A geared motor swings a line-marking arm on each side of a rice transplanter through 50°. This part joins arm to motor. The motor's shaft is 12 mm in diameter, stands 46 mm out of its face, and has a 4 mm cross hole 40 mm from that face. A mounting plate and its bolt heads fill the first 13 mm. The arm is a 12 mm steel rod that comes in square to the shaft, its axis 29 mm from the face, and has to become one piece with the hub. The motor can give 40 N m at its peak. The arm must be removable in a village workshop. Mud and rain are normal; 4,000 are needed a year.

The arm is a plain steel rod, so a hub of S235 can simply be welded to its end. It is turned from bar, 24 mm in diameter with a 12.1 mm bore that slides on the shaft. It begins 16 mm from the motor's face, clear of the bolt heads, and ends flush with the shaft at 46 mm.

Torque goes through one 4 mm cross pin, which also lets the arm come off with a punch. At 40 N m each side of the wall, 6 mm thick, presses on the pin with 40,000 / 18 = 2.2 kN, or 93 MPa. The pin and the shaft are loaded harder. At the shaft's surface the pin is sheared with 40,000 / 12 = 3.3 kN on each side, so it must be a heavy slotted spring pin, ISO 8752, which stands 5.6 kN there; a soft plain pin won't do. In the shaft's hole the pressure rises to 6 x 40,000 / (4 x 12²) = 417 MPa, so the motor has to be ordered with a quenched and tempered shaft. The pin's hole lies 6 mm from the outer end, and 3 mm of steel stay between it and the rod's edge, so the weld needs care there. Paint goes on after welding, with the bore and the pin's hole plugged, since a coat of 0.05 mm would use up the bore's 0.1 mm of play; grease keeps the rust out of them instead.

The model, in build123d:

```python
"""Marker hub."""

import math
from collections import namedtuple
from functools import cache, wraps
from types import SimpleNamespace
from build123d import *

Y = Vector(0, 1, 0)
Z = Vector(0, 0, 1)
PITCH = {4: 0.7, 5: 0.8, 6: 1, 8: 1.25, 10: 1.5, 12: 1.75, 16: 2}  # metric coarse
LEAD_IN = 0.5
STEEL = "mild steel S235"
WHITE = "#efefea paint"


def sin(degrees):
    return math.sin(math.radians(degrees))


def tan(degrees):
    return math.tan(math.radians(degrees))


class Sizes(SimpleNamespace):
    def __deepcopy__(self, memo):
        return self


def noted(part, like=None, **sizes):
    """Keeps with a piece the sizes that it is built from."""
    part.sizes = Sizes(**{**(vars(like.sizes) if like else {}), **sizes})
    return part


Bore = namedtuple("Bore", "at way d depth kind", defaults=["drill"])  # kind: drill, ream, tap (through), blind (tapped), or the insert that goes into it


def bores(points, direction, d, depth, kind="drill"):
    return [Bore(Vector(*p), Vector(direction), d, depth, kind) for p in points]


def drill(holes):
    """Takes the holes out of the piece that is being built."""
    tools = []
    for h in holes:
        tools.append(Solid.make_cylinder(h.d / 2, h.depth, Plane(h.at, z_dir=h.way)))
        if h.kind == "blind":
            tools.append(Solid.make_cylinder((h.d - PITCH[h.d]) / 2, 2 * PITCH[h.d], Plane(h.at + h.way * h.depth, z_dir=h.way)))
    if tools:
        add(tools, mode=Mode.SUBTRACT)


def outline(points):
    """A flat face through corners (x, y) or (x, y, radius)."""
    edges, ends = [], []
    for k, p in enumerate(points):
        a, b, c = (Vector(q[0], q[1]) for q in (points[k - 1], p, points[(k + 1) % len(points)]))
        u, v, r = (a - b).normalized(), (c - b).normalized(), p[2] if len(p) > 2 else 0
        half = math.degrees(math.acos(max(-1, min(1, u.dot(v))))) / 2
        ends.append((b + u * (r / tan(half)), b + v * (r / tan(half))) if r else (b, b))
        if r:
            edges.append(Edge.make_three_point_arc(ends[-1][0], b + (u + v).normalized() * (r / sin(half) - r), ends[-1][1]))
    edges += [Edge.make_line(a[1], b[0]) for a, b in zip(ends, ends[1:] + ends[:1]) if (a[1] - b[0]).length > 1e-6]
    face = Face(Wire(edges))
    return face if face.normal_at().Z > 0 else -face


def stepped(steps, start, inside=False):
    """The points (r, z) along steps (d, z at which it ends), with a lead-in on each edge that stands out."""
    points, lead = [], -LEAD_IN if inside else LEAD_IN
    for k, (d, end) in enumerate(steps):
        for z, other, sign in ((steps[k - 1][1] if k else start, k - 1, 1), (end, k + 1, -1)):
            proud = not 0 <= other < len(steps) or (d - steps[other][0]) * lead > 1.5
            points += [(d / 2 - lead, z), (d / 2, z + sign * LEAD_IN)][::sign] if proud else [(d / 2, z)]
    return points


def turned(start, steps, bore=(), holes=()):
    """A round piece along z from start: steps and bore are (d, z at which it ends)."""
    inner = stepped(bore, start, True) if bore else [(0, start), (0, steps[-1][1])]
    with BuildPart() as p:
        with BuildSketch(Plane.XZ):
            add(outline(stepped(steps, start) + inner[::-1]))
        revolve(axis=Axis.Z)
        drill(holes)
    return noted(p.part, start=start, steps=steps, bore=bore, holes=holes)


def piece(make, entry):
    make = wraps(make)(cache(make))
    make.title = " ".join(w.upper() if w[0] == "m" and w[1:2].isdigit() and i else w for i, w in enumerate(make.__name__[5:].split("_"))).replace("X", "x")
    make.title = make.title[0].upper() + make.title[1:]
    make.entry = entry
    return make


def made(material, finish, **more):
    return lambda make: piece(make, {"folder": make.__name__[5:], "material": material, "finish": finish, **more})


def across(d, size, z, direction=Y):
    """A cross hole through a round of that size."""
    return bores([Z * z - direction * (size / 2)], direction, d, size)


@made(STEEL, WHITE)
def make_marker_hub():
    return turned(16, [(24, 46)], [(12.1, 46)], holes=across(4, 24, 40))


result = make_marker_hub()
```
